In a robot vacuum's dust bin a pleated H13 filter, 86 × 50 × 9 mm, lies in a frame under the lid. It must be pressed up against the lid's face, or dust passes round its edge. We need the pad that does this.

The pad lies under the filter, in a pocket of 86.6 × 50.6 mm with corners of 1.3 mm radius. Between the filter and the mesh below, 2.0 mm is left when the frame is clipped on. All the suction air comes up through three windows of 46 × 25 mm in the frame, then through the pad and the filter.

It meets fine dust and hair, and is taken out when the owner cleans the filter. Plan for 60,000 a year.

The pad has to push and breathe at once. A full sheet of open-celled foam does both: it presses on the whole underside of the filter, and the air goes through it. A bare rim would leave the pleats' middle unsupported.

It is 3 mm thick and squeezed to 2, a third of its height. That takes up the tolerances of filter and frame and still leaves the cells open. How much suction it costs has to be measured.

At 86.2 × 50.2 mm it lies in the pocket with 0.2 mm of gap all round, so it goes in flat without buckling. The corners have a 1.1 mm radius to follow the pocket.

With one thickness and a plain outline, it is cut from sheet on a steel-rule die.

CAD program (OpenSCAD, mm):

```openscad
// Filter foam.

$fn = 96;

FILTER_X = [78, 132];
FILTER_Y = 45;

inset = 1.9;
start = 0;
thickness = 3;

module rect(u0, u1, v0, v1, radius = 0) {
    translate([u0, v0])
        offset(r = radius)
            offset(delta = -radius)
                square([u1 - u0, v1 - v0]);
}

module filter_skirt(inset = 0) {
    rect(FILTER_X[0] + inset, FILTER_X[1] - inset, inset - FILTER_Y, FILTER_Y - inset, 3 - inset);
}

translate([0, 0, start])
    linear_extrude(height = thickness)
        filter_skirt(inset);
```
